- Carries one signal or supply line from a module's card to a switch's main board: 0.5 A, 3.3 V.
- Datum: x = 0 in the carrier's middle plane, y = 0 at the mouth, z = 0 at the product's mid-height.
- Card: 1.0 thick, middle z = 5.95, edge stopping at y = 44.3. The pad is on top, at x = -0.2. An opposite contact presses from below.
- Housing groove for the sprung end: 0.4 wide, up to 1.4 from the card's middle, open from y = 38.8.
- A plastic carrier, moulded on, grips it from y = 49.03 back. Inside, it must run at z = 6.95 and turn down at y = 58.15; the next contact's leg is 2.2 in front.
- Board: top z = -12.65, at least 1.57 thick, plated hole 0.46 ±0.05 at x = 0, y = 57.6. No soldering.
- Cards are swapped live, many times.
- 6,000,000 a year, thirty a product.

Blanked on edge from 0.2 phosphor bronze, the contact gets its beam, its turn and its tail in one cut. Only a small sideways jog of 0.2, in front of the carrier, has to be formed to meet the pad.

The crown stands 0.15 from the card's middle, so a 1.0 card lifts it by 0.35, for an estimated 0.6 N. The beam tapers from 0.6 deep to 0.25 near the crown, which spreads the bending. At the carrier it bears 6 × 0.6 × 7.43 / (0.2 × 0.6²) = 371 MPa. The crown touches at y = 41.6, so the card wipes it for 2.7. It is gold plated for that rubbing.

The tip rises to 0.63 from the card's middle, clear of an entering card.

The leg steps 0.55 forward at its foot to reach the hole. The tail is 0.56 wide with an open eye. Being 0.2 thick, it meets the hole at its corners, where a 0.46 hole is √(0.46² − 0.2²) = 0.41 across, so it closes by 0.15. In the smallest hole, 0.41, it closes by 0.20, and the eye, 0.24 wide, still stays open. Its widest point lies 0.70 below the board's top, well inside the plating.

The model, in CadQuery:

```python
"""Contact A1."""

from math import cos, radians, sin, sqrt
import cadquery as cq

T = 0.25
PLAY = 0.03
PORT_H = 8.95
BAND = 6
DEPTH = 60.7
HALF_H = BAND / 2 + PORT_H + T
BOARD_Z = -HALF_H - 0.45  # the board's top
TAIL = (0.56, 1.6, 0.16, 0.03)
PLATE_L = 38.8
CARD_Z = BAND / 2 + 2.95
SLOT_END = 47.2
WAY_PITCH = 0.8
ROW_SHIFT = 0.2
NOSE_Y = PLATE_L + PLAY
POST_L = 2.9
LEAD_T, LEAD_W, LEAD_R, BEAM_Z = 0.2, 0.6, 1.2, 1
TOUCH_Y, TOUCH_Z, CROWN = 41.6, 0.15, (0.4, 0.15)  # the card bends each beam by 0.35, with 0.6 N; a thin card off centre by half that
TIP_L, TIP_Z, TIP_W, NECK_W = 1, 0.63, 0.2, 0.25
JOG_Y, JOG_ANGLE, JOG_R = 48.2, 20, 0.4
RUN_Y, STAGGER, ANKLE_Z = 58.15, 0.55, BOARD_Z + 1.5  # the foot steps forward by STAGGER; the same leg in the next carrier steps back as far
LIFT = POST_L - BOARD_Z


def needle(width, length, leg, end_r):
    """A compliant pin, hanging from the board's surface. Its eye follows the flanks far into both tapers, so that only the legs meet the hole."""
    flank = cq.Edge.makeThreePointArc(
        cq.Vector(0.3 * width, 0, 0),
        cq.Vector(width / 2, -0.45 * length, 0),
        cq.Vector(0.16 * width, -length, 0),
    )
    center, eye_r = flank.arcCenter(), flank.radius() - leg
    # the eye's rounded ends: their centres lie at center.y +- rise
    rise = sqrt((eye_r - end_r) ** 2 - center.x**2)
    ratio = eye_r / (eye_r - end_r)
    end_x = -center.x * (ratio - 1)
    top, bottom = center.y + rise * ratio, center.y - rise * ratio
    return (
        cq.Workplane("YZ", origin=(0, TAIL_Y, BOARD_Z))
        .moveTo(0.3 * width, 0)
        .threePointArc((width / 2, -0.45 * length), (0.16 * width, -length))
        .lineTo(-0.16 * width, -length)
        .threePointArc((-width / 2, -0.45 * length), (-0.3 * width, 0))
        .close()
        .moveTo(end_x, bottom)
        .threePointArc((center.x + eye_r, center.y), (end_x, top))
        .threePointArc((0, center.y + rise + end_r), (-end_x, top))
        .threePointArc((-center.x - eye_r, center.y), (-end_x, bottom))
        .threePointArc((0, center.y - rise - end_r), (end_x, bottom))
        .close()
        .extrude(WAY_PITCH, both=True)
    )


TAIL_Y = RUN_Y - STAGGER
inner, outer = CARD_Z + BEAM_Z - LEAD_W / 2, CARD_Z + BEAM_Z + LEAD_W / 2
tip_y, neck_y = TOUCH_Y - TIP_L, TOUCH_Y + TIP_L
touch_z = CARD_Z + TOUCH_Z
half_w = LEAD_W / 2

# Beam, run and tail, blanked on edge
contact = (
    cq.Workplane("YZ")
    .moveTo(TOUCH_Y + CROWN[0], touch_z + CROWN[1])
    .threePointArc((TOUCH_Y, touch_z), (TOUCH_Y - CROWN[0], touch_z + CROWN[1]))
    .lineTo(tip_y, CARD_Z + TIP_Z)
    .lineTo(tip_y, CARD_Z + TIP_Z + TIP_W)
    .lineTo(TOUCH_Y, touch_z + CROWN[0])
    .lineTo(neck_y, inner + NECK_W)
    .lineTo(SLOT_END, outer)
    .lineTo(RUN_Y - LEAD_R, outer)
    .tangentArcPoint((RUN_Y + half_w, CARD_Z + BEAM_Z - LEAD_R), relative=False)
    .lineTo(RUN_Y + half_w, ANKLE_Z)
    .lineTo(TAIL_Y + half_w, ANKLE_Z - 2 * STAGGER)
    .lineTo(TAIL_Y + half_w, BOARD_Z)
    .lineTo(TAIL_Y - half_w, BOARD_Z)
    .lineTo(TAIL_Y - half_w, ANKLE_Z - 2 * STAGGER)
    .lineTo(RUN_Y - half_w, ANKLE_Z)
    .lineTo(RUN_Y - half_w, CARD_Z + BEAM_Z - LEAD_R)
    .tangentArcPoint((RUN_Y - LEAD_R, inner), relative=False)
    .lineTo(neck_y, inner)
    .close()
    .extrude(WAY_PITCH, both=True)
    .union(needle(*TAIL))
)

# the beam is jogged sideways to the pads of its row
c, s = cos(radians(JOG_ANGLE)), sin(radians(JOG_ANGLE))
jog = (ROW_SHIFT - (2 * JOG_R + LEAD_T) * (1 - c)) / s
wide_r = JOG_R + LEAD_T
jog_end = JOG_Y - (JOG_R + wide_r) * s - jog * c
strip = (
    cq.Workplane("XY")
    .moveTo(LEAD_T / 2, DEPTH)
    .lineTo(LEAD_T / 2, JOG_Y)
    .tangentArcPoint((-wide_r * (1 - c), -wide_r * s))
    .line(-jog * s, -jog * c)
    .tangentArcPoint((-JOG_R * (1 - c), -JOG_R * s))
    .lineTo(LEAD_T / 2 - ROW_SHIFT, NOSE_Y)
    .lineTo(-LEAD_T / 2 - ROW_SHIFT, NOSE_Y)
    .lineTo(-LEAD_T / 2 - ROW_SHIFT, jog_end)
    .tangentArcPoint((wide_r * (1 - c), wide_r * s))
    .line(jog * s, jog * c)
    .tangentArcPoint((JOG_R * (1 - c), JOG_R * s))
    .lineTo(-LEAD_T / 2, DEPTH)
    .close()
    .extrude(LIFT, both=True)
)

result = contact.intersect(strip)
```
